A pair of suspension links, welded into one frame, hinges on cross rods. This part is one such rod.

Datum: the rod's middle.
- Link frame: eyes of 8.3 mm bore; the links' outer faces are 147.6 mm apart.
- Inside the links, two 3 mm lugs with outer faces at ±68.5 mm carry the rod. In half the places they hold plain bearings of 8 mm bore; in the others the rod slides in slots 8.6 mm wide.
- The frame must turn freely, with 0.2 to 0.6 mm of end play in all.
- Each end is secured against loss under vibration, within 95 mm of the datum. The rod goes in from one side, after the frame is in place.
- Load: up to 400 N across the rod at each lug.
- Indoors, greased; 240 a year.

End play decides the length. If nuts clamped the links, the frame would bind, so the rod's own shoulders must stop them. The 8 mm body is 148.0 mm long against 147.6 mm over the links, which leaves 0.4 mm. An M6 stud, 12 mm long, follows at each end. A thick washer is clamped against each shoulder by a locking nut and retains the link without squeezing it. The tips lie 86 mm from the middle.

Because the studs are thinner than the body, the bare rod pushes through bearings, slots and eyes from either side.

Strength is ample. From the middle of a lug to the middle of a link is 4.8 mm, so 400 N gives 1.9 N m, or 38 MPa in an 8 mm bar. Bright free-cutting steel therefore does, turned at both ends and zinc plated. One rod serves the bearings and the slots.

The model, in build123d:

```python
"""Inner rod."""

from build123d import *

PIVOT_GAP = 0.5
LINK_T = 4
ROD_D = 8
ROD_END = 12
LUG_GAP = 1.3
INNER_LUG_Y = 68.5  # outer faces of the lugs inside this rod's links
OUTER_LUG_Y = INNER_LUG_Y + LINK_T + PIVOT_GAP
BRACE_L, OUTER_ROD_L = (2 * (y + LUG_GAP) for y in (INNER_LUG_Y, OUTER_LUG_Y))
INNER_ROD_L = BRACE_L + 2 * LINK_T + 0.4


def outline(points, radius=0):
    """A closed polygon; a point's third number rounds that corner."""
    with BuildSketch() as sketch:
        Polygon(*[p[:2] for p in points], align=None)
        for point in points:
            if r := point[2] if len(point) > 2 else radius:
                fillet(sketch.vertices().sort_by_distance((*point[:2], 0))[0], r)
    return sketch.sketch


def half_section(points):
    """The (radius, z) outline of a round piece, ready to revolve about z."""
    return Plane.XZ * outline(points)


length = INNER_ROD_L

end = length / 2 + ROD_END
half = [(ROD_D / 2, length / 2), (3, length / 2), (3, end - 0.7), (2.3, end), (0, end)]
with BuildPart() as bar:
    revolve(half_section([(x, -z) for x, z in half[::-1]] + half), Axis.Z)

result = bar.part
```
